- The sole of a walking robot's foot, on hard floor and dry sand.
- It carries a plastic disc on the leg's vertical axis: 300 mm across, 10 mm thick, its lower edge bevelled 30 degrees over 5 mm of height. The disc's underside is 45 mm above the floor. An even gap of about 2 mm is wanted between bevel and sole, for the elastic adhesive that holds the disc.
- Worst load: 613 N downward on hard floor, with the foot dragging sideways.
- The leg may lean 2 degrees. On hard floor the contact must then stay within 15 mm of the axis.
- On sand that bears 10 kPa it may sink 30 mm under 433 N.
- Six a year.

A leaning foot decides the shape. A flat sole would tip on to its edge, far from the axis. A ball's cap rolls instead: with 268 mm radius the contact moves 268 x sin 2° = 9 mm.

On sand, 433 N at 10 kPa needs 0.043 m², a circle of 117 mm radius. The cap reaches that at 27 mm depth. I make it 320 mm across, so the rim is 53 mm up and stays above the sand, and the wall passes the disc's bevel with the 2 mm gap.

The piece is round, thin and needed six times, so I spin it from 1.5 mm DC01 sheet over one former; press tools would never pay. This soft steel forms well and wears better under dragging than a plastic sole. It rusts, so it is painted. The scraped sole will need touching up.

The part in CadQuery (millimetres):

```python
"""Bowl."""

import math
import cadquery as cq

BOWL_D, BOWL_R, BOWL_T = 320, 268, 1.5  # a ball's cap, so that it still stands near the leg's axis when the leg leans a little


def polar(r, angle):
    return r * math.cos(math.radians(angle)), r * math.sin(math.radians(angle))


BOWL_SWEEP = math.degrees(math.asin(BOWL_D / 2 / BOWL_R))


def make_bowl():
    def at(r, angle):
        x, z = polar(r, angle - 90)
        return x, BOWL_R + z

    inner_r = BOWL_R - BOWL_T
    return (
        cq.Workplane("XZ")
        .moveTo(0, 0)
        .threePointArc(at(BOWL_R, BOWL_SWEEP / 2), at(BOWL_R, BOWL_SWEEP))
        .lineTo(*at(inner_r, BOWL_SWEEP))
        .threePointArc(at(inner_r, BOWL_SWEEP / 2), (0, BOWL_T))
        .close()
        .revolve(360, (0, 0, 0), (0, 1, 0))
    )


result = make_bowl()
```
